When the wearer pushes the release button on a prosthetic hand back out, a small lever has to swing back. Until then a click holds the button in, and the lever down. Design the spring that returns it; about 2 N at full travel is plenty.

Take the screw nearer the wrist as origin. It and a second one, 3.8 mm toward the fingers, are M1.6 and go into a flat seat on the frame. The seat is sunk: its walls stand 2.4 mm from the screws' centres on the side of the release button, 2.1 mm on the other side, and 2.7 mm beyond the second screw. The seat runs 5 mm toward the wrist, and then the frame falls away. A bracket clamps down on top.

The lever's bar crosses above, 16 to 23 mm toward the wrist, and moves down about 2.4 mm at 21 mm. The frame lies 3 mm below the seat's level there. The button's neck, 4.2 mm across, passes through at 19.5 mm toward the wrist and 2.4 mm to one side; keep clear of it. Sweat gets in here. 250 a year.

There is little height and a long run, which suits a flat cantilever. It is cut from hard 301 strip, 0.3 mm thick, with no bends; this steel is springy as bought and stands sweat.

Two 1.8 mm holes take the screws, in a clamped end 3.8 mm wide. From the edge of the seat about 15.8 mm is free to bend. Along the way the strip steps sideways and narrows to 2.8 mm, which leaves 1 mm to the button's neck.

At rest the tip already touches the lever with a slight bend. With 2.6 mm in all, the force is about 3.1 N, well over the 2 N asked for, because the strip is still 3.5 to 4 mm wide over the 7 mm next to the seat. The stress is highest at the edge of the seat, where the strip is 3.8 mm wide: 6 × 3.1 × 15.8 / (3.8 × 0.3²), about 860 MPa, which hard 301 can take. Large radii at the sideways step avoid a sharp corner in the bending part.

The model, in CadQuery:

```python
"""Leaf spring, its underside on the seat at Z = 0. The screw nearer the wrist is at (0.9, -31); Y runs toward the wrist, and the button's neck lies on the +X side."""

import cadquery as cq

LEAF_THICK = 0.3
LEAF_SIDES = (-1, 2.8)
LEAF_END = 37
LEAF_SCREWS = [(0.9, 31), (0.9, 34.8)]

LEAF = [(LEAF_SIDES[0], -LEAF_END), (LEAF_SIDES[1], -LEAF_END), (LEAF_SIDES[1], -25), (0.2, -17),
        (0.2, -10.2), (-2.6, -10.2), (-2.6, -19), (LEAF_SIDES[0], -26)]

leaf = (
    cq.Workplane("XY")
    .polyline(LEAF).close()
    .extrude(LEAF_THICK)
    .edges("|Z").edges("not (<Y or >Y)").fillet(3)
    .edges("|Z and (<Y or >Y)").fillet(0.8)
    .faces(">Z").workplane(origin=(0, 0, 0))
    .pushPoints([(station, -along) for station, along in LEAF_SCREWS])
    .hole(1.8)
)

result = leaf
```
